One bar must release all three poles of a 480 V breaker when any of them calls, while it insulates them from each other; 3,000 a year. From the middle of its axis (x along it, z up, y toward the mechanism), it turns 7° in slots 8.3 mm wide at x ±10 to ±25, between end walls 89.7 mm apart. It carries steel plates 12 mm wide on the plane y 0, on 2 mm rivets: a latch at x 0, z 7, pulled upward with about 30 N, and magnet armatures at x 0 and ±35, z -10. Setting screws push it from behind with 3 N at each pole, z -22.5, and a 4.5 mm return spring pushes up at x -18, y -9, z -1.5. Round that place the slot has a pocket 6.7 mm wide, back to y -13.3 and down to z -4.5.

Steel parts at three different voltages sit on one shaft, so the shaft itself must insulate. I mould it in BMC by compression, in one piece with its paddles.

The shaft is 8 mm thick, for 0.3 mm of play in its slots. The latch pulls midway between bearings 20 mm apart: 30 x 20 / 4 = 150 N mm, over a section modulus of 50 mm³, is 3 MPa. Coned ends bring it to 89 mm, just short of the end walls, and let it leave the mould.

Each pole has a paddle 12 mm wide and 3 thick that hangs down 25 mm, so the setting screw lands 2.5 mm above its end. The middle one also rises 12 mm to carry the latch. Their front faces lie on the plane through the axis. The latch's pull then passes close to the axis and hardly turns the bar. A tab 5 mm wide reaches back 12 mm over the spring.

CAD program (build123d, mm):

```python
"""Trip bar. Its origin is on its axis; the steel plates lie on y = 0."""

from math import radians, tan
from build123d import *

DRAFT, FINE_DRAFT = 1, 0.6
PLAY = 0.2
RIVET_HOLE = 2.1
POLE_PITCH = 35
POLES = (-POLE_PITCH, 0, POLE_PITCH)
TRIP_D = 8
TRIP_L = 88
PADDLE_W, PADDLE_T, PADDLE_L, TRIP_POST_L, TRIP_RIVET = 12, 3, 25, 12, 10
TRIP_TAB_X = -18
TRIP_TAB_W = 5
TRIP_TAB_L = 12
LATCH_RIVET = 7


def mid(size, centre=0):
    """The span of that size about a centre."""
    return centre - size / 2, centre + size / 2


def rect(u, v, r=0):
    with BuildSketch() as sketch:
        with Locations((sum(u) / 2, sum(v) / 2)):
            Rectangle(u[1] - u[0], v[1] - v[0])
        if r:
            fillet(sketch.vertices(), r)
    return sketch.sketch


def lay(solid, span, axis, mode):
    """Adds a feature that was grown from z = 0 to the piece in hand, from span[0] toward span[1] along the axis."""
    plane, sense = {"X": (Plane.YZ, 1), "Y": (Plane.XZ, -1), "Z": (Plane.XY, 1)}[axis]
    if (span[1] - span[0]) * sense < 0:
        solid = solid.mirror(Plane.XY)
    add(plane.offset(sense * span[0]).location * solid, mode=mode)


def pad(sketch, span, axis="Z", draft=0, mode=Mode.ADD):
    """Extrudes a sketch over a span; with draft it narrows from the span's start."""
    with BuildPart() as feature:
        extrude(sketch, abs(span[1] - span[0]), dir=(0, 0, 1))
    walls = feature.faces().filter_by(Plane.XY, reverse=True)
    lay(feature.solid().draft(walls, Plane.XY, draft) if draft else feature.part, span, axis, mode)


def boss(points, d, span, axis="Z", draft=0, mode=Mode.ADD):
    length = abs(span[1] - span[0])
    with BuildPart() as feature:
        with Locations(*[(u, v, length / 2) for u, v in points]):
            if draft:
                Cone(d / 2, d / 2 - length * tan(radians(draft)), length)
            else:
                Cylinder(d / 2, length)
    lay(feature.part, span, axis, mode)


def bore(points, d, span, axis="Z", draft=0):
    boss(points, d, span, axis, draft, Mode.SUBTRACT)


AXIS = [(0, 0)]

back = (0, -PADDLE_T)
with BuildPart() as bar:
    boss(AXIS, TRIP_D, mid(TRIP_L), "X")
    for side in (1, -1):
        boss(AXIS, TRIP_D, (side * TRIP_L / 2, side * (TRIP_L + 1) / 2), "X", draft=80)
    for x in POLES:
        pad(rect(mid(PADDLE_W, x), (-PADDLE_L, TRIP_POST_L if x == 0 else 0)), back, "Y", DRAFT)
    pad(rect(mid(TRIP_TAB_W, TRIP_TAB_X), mid(PADDLE_T + PLAY)), (0, -TRIP_TAB_L), "Y", FINE_DRAFT)  # for the return spring
    bore([*[(x, -TRIP_RIVET) for x in POLES], (0, LATCH_RIVET)], RIVET_HOLE, back, "Y")

result = bar.part
```
